This is the base of the front half of a floor cleaning robot, 50 mm above the ground, in a welded mild-steel frame (400 a year). With x from the middle line and y back from a line 6 mm ahead of the bumper's nose, it closes a nose rim (x ±193, y 48 to 186, front corners of radius 35) and a bay (x ±148, back to y 386), and carries brush motors at (±140, 105), each with a 22 mm boss and four M3 threads on a 28 mm circle, 12 mm guide bushes at (±62, 108), a 32 mm dirt pipe at (0, 120) in a grommet with a 36 mm neck, and about 1.5 kg of electronics on M4 points at (±112, 232), (±112, 362), (±69, 250), (±69, 330), (±46, 362) and (±94, 362). Wheel axles with their clamps, 50 mm wide about y 287 and reaching in to x ±106, come up from below; hands reach in here, and the floor gets splashed.

The loads are small, and the plate has to weld to a mild-steel frame, so I take 2 mm of the same steel, laser-cut flat. The walls welded along its edges stiffen it, and it needs no folds.

The outline follows the nose rim, then steps in to the bay. At each axle I cut a notch 58 mm wide that reaches in to x = 102. That leaves 4 mm beside the clamp and 4 mm beyond the axle's end, so a whole wheel can be fitted from below after welding.

The motor bosses get 22.2 mm holes, and their screws 3.4 mm holes from underneath. The bush seats are reamed to 12 mm, because the bushes are pressed in. The electronics stand on self-clinching M4 studs in 4 mm holes, which leave nothing to hold from below. The long cut edges are broken by 0.25 mm for the hands, and the plate is powder coated with the frame. The bush seats, the boss holes and the studs' threads are masked for that: a coat of 0.08 mm a side would shrink the seats to 11.84 mm, leave the bosses only 0.04 mm of play and clog the threads.

The model, in CadQuery:

```python
"""Floor."""

import math
import cadquery as cq

steel_t = 2
clearance = {3: 3.4, 4: 4.5, 5: 5.5, 6: 6.6, 8: 9}
edge_break = 0.25  # brushed on the large sheets whose edges a hand meets
floor_z = 50
nose_half = 193
nose_y = 48
nose_corner = 35
nose_end = 186
bay_half = 148
bay_y = (160, 384)
wheel_y = 287
clamp_size = (34, 50)
brush_x = 140
brush_y = 105
post_x = 62
post_y = 108
post_bush = 12
riser_y = 120
pipe_d = 32
shelf_y = (222, 372)
driver_y = 290
brake_at = (70, 362)
sides = (1, -1)


def pairs(points):
    """Each point on the left, then each on the right."""
    return [(s * x, y) for s in sides for x, y in points]


def circle_of(d, count, start=0, at=(0, 0)):
    return [(at[0] + d / 2 * math.cos(a), at[1] + d / 2 * math.sin(a)) for a in (math.radians(start + 360 * k / count) for k in range(count))]


def corners(w, h, at=(0, 0)):
    return [(at[0] + i * w / 2, at[1] + j * h / 2) for i in sides for j in sides]


brush_screws = [p for s in sides for p in circle_of(28, 4, 45, (s * brush_x, brush_y))]
shelf_posts = corners(224, 130, (0, sum(shelf_y) / 2))
driver_studs = corners(138, 80, (0, driver_y))
brake_studs = pairs([(brake_at[0] + k * 24, brake_at[1]) for k in sides])


def across(points):
    """A line that runs from the right side over to the left one, from its left half."""
    return [(-x, y) for x, y in points[::-1]] + points


a, b = clamp_size[1] / 2 + 4, bay_half - clamp_size[0] - 12
left = [(nose_half, nose_y), (nose_half, nose_end), (bay_half, nose_end), (bay_half, wheel_y - a), (b, wheel_y - a),
    (b, wheel_y + a), (bay_half, wheel_y + a), (bay_half, bay_y[1] + steel_t)]
inner_corners = pairs([(bay_half, nose_end), (b, wheel_y - a), (b, wheel_y + a)])


def is_inner(edge):
    c = edge.Center()
    return any(math.hypot(c.x - x, c.y - y) < 0.1 for x, y in inner_corners)


result = (
    cq.Workplane("XY", origin=(0, 0, floor_z))
    .polyline(across(left)).close()
    .extrude(steel_t)
    .edges("|Z").filter(is_inner).fillet(4)
    .edges("|Z").edges("<Y").fillet(nose_corner)
    .faces("|Z").edges().chamfer(edge_break)
    .faces(">Z").workplane(origin=(0, 0, 0))
    .pushPoints([(0, riser_y)]).hole(pipe_d + 4)
    .pushPoints(pairs([(brush_x, brush_y)])).hole(22.2)
    .pushPoints(brush_screws).hole(clearance[3])
    .pushPoints(pairs([(post_x, post_y)])).hole(post_bush)
    .pushPoints(shelf_posts + driver_studs + brake_studs).hole(4)
)
```
